End piece for the slider of a linear axis: it closes the gap between slider and cover strip where fingers and drips could enter. Heights are from the axis base, widths from its middle.

- It sits on the slider's end face, 73 mm wide, with M3 threads at ±30.5, height 61.
- The axis body's top is at 55 mm and the slider's own wings begin at 56.
- A fixed strip, 36 mm wide, passes through with its top at 61.5 and screw heads up to 63.2 mm. At the end of travel the part may run over an end piece up to 22.2 mm from the middle at height 56. The bearing block, the end piece at the motor's end, reaches 28.2 mm there, and the part must stop short of it: at the limit of travel the slider's end face is at least 15 mm away from it.
- Plates on the slider's top, at 66 mm, may overhang the part and must not touch it.
- At most 10 mm long, or it meets the end pieces too soon.
- No load but a knock; speed 800 mm/s.
- 480 a year.

The shape is an arch: two legs on the slider's end face and a thin bridge over the strip. The opening is 49 mm wide and reaches 63.5 mm high, which clears the screw heads by 0.3 mm and the narrower end piece by more than 2 mm each side. The legs would strike the bearing block, but at 10 mm long the part stays 5 mm short of it at the limit of travel.

Play of 0.2 mm round the M3 screws and a print's tolerance of about 0.2 mm can use up the 0.3 mm over the heads. So push the part up while its screws are tightened: that leaves 0.5 mm over the heads and 0.3 mm under an overhanging plate.

The gap isn't closed wholly: 2 mm stay open over the strip and 6.5 mm at each side of it. A finger can't follow the strip into the slider, as the slider's end face stands behind the openings at the sides, but a drip that lies on the strip can.

So the part as drawn doesn't keep all drips out, and the screw heads forbid a lower bridge. It needs a lip of 0.3 mm polyurethane film, 36 mm wide and 4.5 mm high, glued to the back of the bridge, where the slider's 38 mm channel for the strip leaves it room. The lip hangs 2.5 mm below the bridge. With the part pushed up the strip is 2.2 mm below, so the lip touches it, and it can bend over the screw heads.

The top lies at 65.5 mm, half a millimetre under any overhanging plate, so 2 mm of bridge remains. That is thin, but it carries nothing, and PA12 bends under a knock where a brittle plastic would crack.

The legs are 12 mm wide and start at 56 mm, level with the slider's wings. Each takes an M3 screw with its head sunk 5 mm, so nothing sticks out in the direction of travel. Outer corners are rounded by 1.5 mm.

At 480 a year a part this small prints many to a batch, and a mould would take years to pay back.

The part in CadQuery (millimetres):

```python
"""Slider cap."""

import cadquery as cq

CLEARANCE = {3: 3.4, 4: 4.5, 5: 5.5, 6: 6.6}
COUNTERBORE = {3: 6, 4: 7.5, 5: 9.5}


def around(size):
    return (-size / 2, size / 2)


AXIS_W = 73
AXIS_H = 55
SLIDER_TOP = 66
SLIDER_GAP = 1
WING_Z = AXIS_H + SLIDER_GAP
SLIDER_CAP_L, SLIDER_CAP_TOP, SLIDER_CAP_ARCH = 10, SLIDER_TOP - 0.5, (49, 63.5)  # the arch, wide and high, passes over the narrower end piece
SLIDER_CAP_SCREWS = [(y, 61) for y in around(61)]

arch = cq.Workplane("XY", origin=(0, 0, WING_Z)).box(
    SLIDER_CAP_L, SLIDER_CAP_ARCH[0], SLIDER_CAP_ARCH[1] - WING_Z, centered=(False, True, False)
)

cap = (
    cq.Workplane("XY", origin=(0, 0, WING_Z))
    .box(SLIDER_CAP_L, AXIS_W, SLIDER_CAP_TOP - WING_Z, centered=(False, True, False))
    .edges("|Z and >X")
    .fillet(1.5)
    .faces(">Z")
    .edges("not <X")
    .chamfer(0.5)
    .cut(arch)
    .copyWorkplane(cq.Workplane("YZ", origin=(SLIDER_CAP_L, 0, 0)))
    .pushPoints(SLIDER_CAP_SCREWS)
    .cboreHole(CLEARANCE[3], COUNTERBORE[3], SLIDER_CAP_L / 2)
)

result = cap
```
